Design the rod that carries push and pull between a rover's rocking leg and a cross bar on its deck.

Its front end turns on an upright M3 screw between two leaves 2.3 mm apart. Its rear end turns on another upright M3 screw, 47 mm behind the first, in a 3.0 mm gap between the screw's head and the bar. The rear gap lies lower, so the rod slopes by about 3.4 degrees while the rear screw stays upright. Between the leaves, wooden keys end 5 mm ahead of the front screw. The leaves tip up and down with the rod, on a level screw through the leg 19 mm ahead of the front screw.

Load: 16 N either way, slowly reversing. Indoors, dry; 4,000 a year.

Two gaps settle the thickness: 2 mm MDF runs in the 2.3 mm gap with 0.3 mm to spare, and has 0.5 mm above and below in the 3.0 mm gap. The link is laser-cut as a plain strip with round ends, 47 mm between centres.

A width of 7 mm gives a 3.5 mm end radius, which passes the keys ahead of the front screw by 1.5 mm.

The front eye is 3.2 mm. The rear one is opened to 3.4 mm, which gives the sloping strip more room on its upright screw. That eye is the weakest section: 16 N / ((7 - 3.4) x 2) = 2.2 N/mm².

In compression a strip this thin could bow. The front screw rises and falls with the leaves, so the length that bows runs from their level screw to the rear screw: 19 + 47 = 66 mm. Taking MDF's stiffness as 3,000 N/mm², and the strip's section all the way, it buckles near π² x 3,000 x (7 x 2³ / 12) / 66² = 32 N, twice the load.

CAD program (CadQuery, mm):

```python
"""Link."""

import cadquery as cq

THIN = 2
M3_HOLE = 3.2
ROCKER_PIVOT = (-22, 64)
CRANK_L = 20.5
CRANK_PIN = (ROCKER_PIVOT[0], ROCKER_PIVOT[1] + CRANK_L)
BAR_Y = 44
YOKE_L, LINK_W = 19, 7
LINK_L = BAR_Y - CRANK_PIN[0] - YOKE_L
LINK_EYE = 3.4

result = (
    cq.Workplane("XY")
    .center(0, LINK_L / 2)
    .slot2D(LINK_L + LINK_W, LINK_W, 90)
    .extrude(THIN)
    .cut(cq.Workplane("XY").circle(M3_HOLE / 2).extrude(THIN))
    .cut(cq.Workplane("XY").center(0, LINK_L).circle(LINK_EYE / 2).extrude(THIN))
)
```
